- Holds one hand control (a key switch, a brake release or a hose coupling) at the back of a mobile robot's base, so that the outer shell comes off without it.
- Hangs from the underside of a 4 mm deck by two M4 threads, 32 mm apart.
- The control's axis is horizontal, midway between those threads, 44 mm below the deck's underside. Its mounting face lies 17 mm outboard of the thread line.
- Every control has a 22 mm neck with a panel nut 25 mm across flats. The largest body is 44 x 44 mm and reaches 34 mm behind the panel.
- The shell's inner face is 25 mm outboard of the mounting face, with a 40 mm hole on the axis.
- Load: 50 N push along the axis.
- Indoors, wiped with disinfectant.
- 600 a year.

The control needs an upright face and the deck a level one, so one bent angle does the job. I cut it from 2.5 mm aluminium 5052, which bends without cracking at an inner radius equal to its thickness and needs no paint here.

The face is 50 mm wide, 3 mm more than the largest body on each side, and has a 22.3 mm hole, the standard size for 22 mm controls. It ends 25 mm below the axis, with 4 mm corners.

The top flange turns inward, under the deck, and leaves the outboard side free for the nut and the hand. Its two 4.5 mm holes lie 12 mm past the bend, on flat metal.

A 50 N push acts about 43 mm below the flange: 2.1 N m. Across the two holes 41 mm of width remain, so the stress is about 50 MPa, roughly a quarter of yield. Laser cutting suits 600 a year without a press tool.

The model, in FreeCAD:

```python
"""Service bracket. Hangs from the deck behind a hole in the rear shell, which so comes off without the main switch, the drain and the brake release.
Drawn as if at the robot's front: z = 0 is the floor, x = y = 0 the robot's upright axis, and -y points outboard. The deck's underside is at z = 236."""

import math
import FreeCAD as App
import Part
from FreeCAD import Vector

DECK_Z = 240
BUTTON_HOLE = 22.3
DECK_T = 4
DECK_UNDER = DECK_Z - DECK_T
SERVICE_R = 222
SERVICE_Z = 192
SERVICE_T = 2.5
SERVICE_SCREW = (16, -205)

CLEAR = {3: 3.4, 4: 4.5, 5: 5.5, 6: 6.6}  # ISO 273, medium

t = SERVICE_T
width, length = 50, 20
bottom = SERVICE_Z - 25
centre = Vector(-width / 2, -SERVICE_R + 2 * t, DECK_UNDER - 2 * t)  # of the bend, of inner radius t
end = centre.y + length


def on_bend(r, a):
    """The point of the side profile at radius r from the bend's centre, a degrees up from outboard."""
    return centre + Vector(0, -r * math.cos(math.radians(a)), r * math.sin(math.radians(a)))


# The bent sheet, from its side profile
x = centre.x
outer = [on_bend(2 * t, a) for a in (0, 45, 90)]
inner = [on_bend(t, a) for a in (90, 45, 0)]
outer_end, inner_end = Vector(x, end, DECK_UNDER), Vector(x, end, DECK_UNDER - t)
inner_foot, outer_foot = Vector(x, -SERVICE_R + t, bottom), Vector(x, -SERVICE_R, bottom)
profile = Part.Wire([
    Part.LineSegment(outer_foot, outer[0]).toShape(),
    Part.Arc(*outer).toShape(),
    Part.LineSegment(outer[2], outer_end).toShape(),
    Part.LineSegment(outer_end, inner_end).toShape(),
    Part.LineSegment(inner_end, inner[0]).toShape(),
    Part.Arc(*inner).toShape(),
    Part.LineSegment(inner[2], inner_foot).toShape(),
    Part.LineSegment(inner_foot, outer_foot).toShape(),
])
bracket = Part.Face(profile).extrude(Vector(width, 0, 0))

# Rounded corners at the foot of the plate and the end of the flange
bracket = bracket.makeFillet(4, [e for e in bracket.Edges if abs(e.CenterOfMass.z - bottom) < 1e-4 and abs(e.Length - t) < 1e-4])
bracket = bracket.makeFillet(3, [e for e in bracket.Edges if abs(e.CenterOfMass.y - end) < 1e-4 and abs(e.Length - t) < 1e-4])

# Button hole and screw holes
holes = [Part.makeCylinder(BUTTON_HOLE / 2, t + 2, Vector(0, -SERVICE_R - 1, SERVICE_Z), Vector(0, 1, 0))]
for side in (-1, 1):
    holes.append(Part.makeCylinder(CLEAR[4] / 2, t + 2, Vector(side * SERVICE_SCREW[0], SERVICE_SCREW[1], DECK_UNDER - t - 1)))
bracket = bracket.cut(holes)

result = bracket
Part.show(result)
```
